It closes a robot vacuum's right wheel box and holds the sprung wheel arm in its bearings. Datum: the axle line at the robot's centre plane; x outward, y forward, z up, in mm.

- Box rim at z = 0: x 62 to 106, y ±35; x 62 to 92 on to y = 64.
- Bosses for 2.6 tapping screws (57.5, 11), (110.5, -8), (75, 68.5); 2.7 sockets (57.5, 2), (110.5, 1).
- Arm journals at y = 45, z = 0: 28 across at x 61.5 to 64.4, 8 across at x 89.6 to 93; the shoulders between them are 30 and 10 across. The box has the lower halves.
- Tyre: 61 across, 14 wide, at x = 95.
- Spring: outside 8.5, wire 0.5, from z = 16.5 to 30 at (69.5, 0).
- Arm's stop pad: z = 16.5, y -5 to 12, x 67 to 72; 13 N upward.
- Microswitch: 19.8 x 10.2 x 6.4, at (78, 39), top at z = 27. Its tags stand 6.4 above that; the arm's cam meets its lever from below at y 36.5 to 39.5.
- Eighteen 1 mm leads pass inboard, outside x = 53.6.
- 100,000 yearly.

Arm, spring and switch all have to sit right when one piece goes down, so I mould everything into a single ABS cover with 1.6 mm walls.

Its arch has an inside radius of 31.9 mm, which clears the tyre by 1.4 mm. The lower edge carries the upper halves of both journal bores. Two tapered dowels enter the sockets and align these halves before the three screws pull down.

The spring is pushed onto a peg 7.56 mm thick, slightly over its bore, so it stays on while the cover is fitted. Beside it, a T of ribs meets the arm's pad. Ribs spread the stop load with less sink than a thick block. At 2.2 mm on a 1.6 mm wall they still leave some on the roof, but the robot's top hides it.

The switch snaps between two barbed arms from below. A window in the roof lets the mould form the barbs without a slide. Two hooks on the inboard wall keep the leads off the wheel arm.

CAD program (build123d, mm):

```python
"""Right wheel cover. Origin on the floor at the robot's centre: the brief's datum lies at y = -30, z = 30."""

import functools
import math
from build123d import *

SIDES = (1, -1)
WALL = 2
THIN = 1.6
DRAFT, RIB_DRAFT = 1, 0.6  # degrees
BODY_R = 140
TOP = 81
CLEAR = 2.9
BOSS = 5.6
MODULE = 0.5
PINION_TEETH = 12
WHEEL_TEETH = 48
CENTRES = MODULE * (PINION_TEETH + WHEEL_TEETH) / 2
ARM = 3 * CENTRES
COLLAR_D = 28
STUB_D = 8
PAD_X = (33, 50)
PAD_Y = 16.5
STOP_X = 38
WHEEL_R = 30
AXLE_Y = -30
PIVOT_Y = AXLE_Y + ARM
GEARBOX_X = 68.5
BOX_X, BOX_STEP_X, BOX_OUT_X, BOX_HALF, BOX_FRONT = 62, 92, 106, 35, 34
ARCH_R, ARCH_CHAMFER = 33.5, 3  # the arch clears the tyre as it is stretched on its rim, and the chamfer clears a ledge of the robot's top shell, above the cover
HOOD_SCREWS = [(57.5, -19, 0), (110.5, -38, 180), (75, 38.5, -90)]  # x, y, way to the wall
HOOD_DOWELS, DOWEL_D, DOWEL_L = [(57.5, -28, 0), (110.5, -29, 180)], 2.6, 6
HOOK_X, HOOK_YS, HOOK_Z, HOOK_TOP = 54, (-36, -6), 43.5, 66  # hooks that keep the leads beside the cover
SPRING_X = GEARBOX_X + WALL / 2
WHEEL_SPRING_D, WHEEL_SPRING_WIRE, WHEEL_SPRING_L = 8.5, 0.5, 13.5
LIFT_SWITCH_X = 78
LIFT_SWITCH_Y = 9.2
LIFT_SWITCH_Z = 54.3
BARB_Y = LIFT_SWITCH_Y + 3.5  # clear of the cam
MICRO_L = 19.8
MICRO_H = 10.2
MICRO_T = 6.4
MICRO_BELOW = 2.9


def tan(degrees):
    return math.tan(math.radians(degrees))


def oblong(x0, x1, y0, y1, corner=0):
    """A rectangle between two x and two y."""
    with BuildSketch() as plan:
        with Locations(((x0 + x1) / 2, (y0 + y1) / 2)):
            RectangleRounded(abs(x1 - x0), abs(y1 - y0), corner) if corner else Rectangle(abs(x1 - x0), abs(y1 - y0))
    return plan.sketch


def prism(plan, z0, z1):
    with BuildPart() as solid:
        extrude(plan.moved(Pos(0, 0, z0)), z1 - z0, dir=(0, 0, 1))
    return solid.part


def tapered(plan, wide, narrow, draft=DRAFT):
    """The plan at height wide, drawn in by the draft toward height narrow."""
    face = plan.face()
    solid = Solid.extrude_taper(face if face.normal_at().Z > 0 else -face, (0, 0, abs(narrow - wide)), draft)
    return (solid if narrow > wide else solid.mirror(Plane.XY)).moved(Pos(0, 0, wide))


def rib(x0, x1, y0, y1, root, tip):
    return tapered(oblong(x0, x1, y0, y1), root, tip, RIB_DRAFT)


def peg(x, y, d, root, tip, draft=RIB_DRAFT):
    """A drafted boss or core pin, d across at its tip."""
    length = abs(tip - root)
    return Solid.make_cone(d / 2 + length * tan(draft), d / 2, length, Plane((x, y, root), z_dir=(0, 0, tip - root)))


def trunnion_bores():
    pivot = Plane((0, PIVOT_Y, WHEEL_R), z_dir=(1, 0, 0))
    return [Solid.make_cylinder(COLLAR_D / 2 + 0.12, 6, pivot.offset(BOX_X - 2)), Solid.make_cylinder(STUB_D / 2 + 0.12, 6, pivot.offset(BOX_STEP_X - 4))]


@functools.cache
def hood_form(depth):
    inset, r = 0.2 + depth, ARCH_R - depth
    half = BOX_HALF - inset - 0.1
    touch = math.acos(r / half)
    roof = LIFT_SWITCH_Z + MICRO_BELOW + THIN
    with BuildPart() as arch:
        with BuildSketch(Plane((BOX_X, AXLE_Y, WHEEL_R), x_dir=(0, 1, 0), z_dir=(1, 0, 0))):
            with BuildLine():
                u, v = r * math.cos(touch), r * math.sin(touch)
                Polyline((-u, v), (-half, 0), (half, 0), (u, v))
                ThreePointArc((u, v), (0, r), (-u, v))
            make_face()
        extrude(amount=BOX_OUT_X - BOX_X)
        chamfer(arch.edges().group_by(Axis.X)[-1].sort_by(Axis.Z)[1:], ARCH_CHAMFER + depth * tan(45 / 2))
        add(tapered(oblong(BOX_X + inset, BOX_OUT_X - inset, -100, 100), WHEEL_R, TOP), mode=Mode.INTERSECT)
    with BuildPart() as form:
        add(arch.part)
        add(tapered(oblong(BOX_X + inset, BOX_STEP_X - inset, AXLE_Y - 8, BOX_FRONT - inset, 5 - inset), WHEEL_R, roof - depth))
    return form.part


def barb_window():
    """The opening in the cover's roof through which the two barbs are cored."""
    x, y, foot = LIFT_SWITCH_X, BARB_Y, LIFT_SWITCH_Z + MICRO_BELOW
    return rib(x - MICRO_T / 2 - 0.25, x + MICRO_T / 2 + 0.25, y - 2.8, y + 2.8, foot + 4, foot - MICRO_H - 0.1)


@functools.cache
def make_right_wheel_cover():
    pad = WHEEL_R + PAD_Y
    seat, stop, bore = pad + WHEEL_SPRING_L, PIVOT_Y - STOP_X, WHEEL_SPRING_D - 2 * WHEEL_SPRING_WIRE
    foot = LIFT_SWITCH_Z + MICRO_BELOW
    x, y = LIFT_SWITCH_X, LIFT_SWITCH_Y
    half, barb = MICRO_T / 2, foot - MICRO_H - 0.1
    with BuildPart() as arms:  # the lift switch snaps between them from below
        add(rib(x - half - 1.4, x + half + 1.4, BARB_Y - 2.5, BARB_Y + 2.5, foot + 0.5, barb - 1))
        with BuildSketch(Plane.XZ.shift_origin((x, 0, barb))):
            Polygon((0.55 - half, 0), (0.55 - half, -0.25), (-half - 0.1, -1), (half + 0.1, -1), (half - 0.55, -0.25), (half - 0.55, 0), align=None)
        extrude(amount=BODY_R, both=True, mode=Mode.SUBTRACT)
    with BuildPart() as inside:
        # the spring is pushed onto this peg, and comes with the cover
        add([peg(SPRING_X, AXLE_Y, WHEEL_SPRING_D + 0.6, seat + 5, seat), peg(SPRING_X, AXLE_Y, bore + 0.06, seat, seat - 1.5), peg(SPRING_X, AXLE_Y, bore - 2, seat - 1.5, seat - 7, 6)])
        # upper stop: the arm's pad bears on a T of ribs beside the axle
        add([rib(BOX_X, SPRING_X + 3, stop - 1.1, stop + 1.1, seat + 3, pad), rib(SPRING_X - 1.1, SPRING_X + 1.1, stop, PIVOT_Y - PAD_X[0], seat + 3, pad)])
        add([rib(x - half - 1.6, x + half + 1.6, BARB_Y + e * 4, y + e * (MICRO_L / 2 + 1.6), seat + 3, foot - 5) for e in SIDES])
        add(hood_form(THIN / 2), mode=Mode.INTERSECT)
    with BuildPart() as cover:
        add(hood_form(0))
        with BuildSketch(Plane.XY.offset(WHEEL_R)):
            with Locations(*[Location((u, v, 0), turn) for u, v, turn in HOOD_SCREWS + HOOD_DOWELS]):
                Circle(BOSS / 2 + 0.4)
                Rectangle(5.6, BOSS + 0.8, align=(Align.MIN, Align.CENTER))
            with Locations(*[(u, v) for u, v, _ in HOOD_SCREWS]):
                Circle(CLEAR / 2, mode=Mode.SUBTRACT)
        extrude(amount=WALL)
        for u, v, _ in HOOD_DOWELS:
            add([peg(u, v, DOWEL_D - 0.05, WHEEL_R, WHEEL_R - 2), peg(u, v, DOWEL_D - 1.4, WHEEL_R - 2, WHEEL_R - DOWEL_L, 9)])
        for v in HOOK_YS:
            add([prism(oblong(HOOK_X, BOX_X + 1, v - 2, v + 2), HOOK_Z, HOOK_Z + WALL), rib(HOOK_X, HOOK_X + 1.8, v - 2, v + 2, HOOK_Z + WALL, HOOK_TOP)])
        add(hood_form(THIN), mode=Mode.SUBTRACT)
        add(inside.part)
        add(trunnion_bores(), mode=Mode.SUBTRACT)
        add(tapered(oblong(x - half - 0.3, x + half + 0.3, y - MICRO_L / 2 - 0.3, y + MICRO_L / 2 + 0.3), foot - 5.5, foot, 2), mode=Mode.SUBTRACT)
        add(arms.part)
        add(barb_window(), mode=Mode.SUBTRACT)
        add(peg(SPRING_X, AXLE_Y, bore - 4.6, seat + 6, seat - 5.5, 5), mode=Mode.SUBTRACT)
        add(rib(x - 2.1, x + 2.1, y - 9.1, y + 9.1, foot + 6, foot - 1), mode=Mode.SUBTRACT)
    return cover.part


result = make_right_wheel_cover()
```
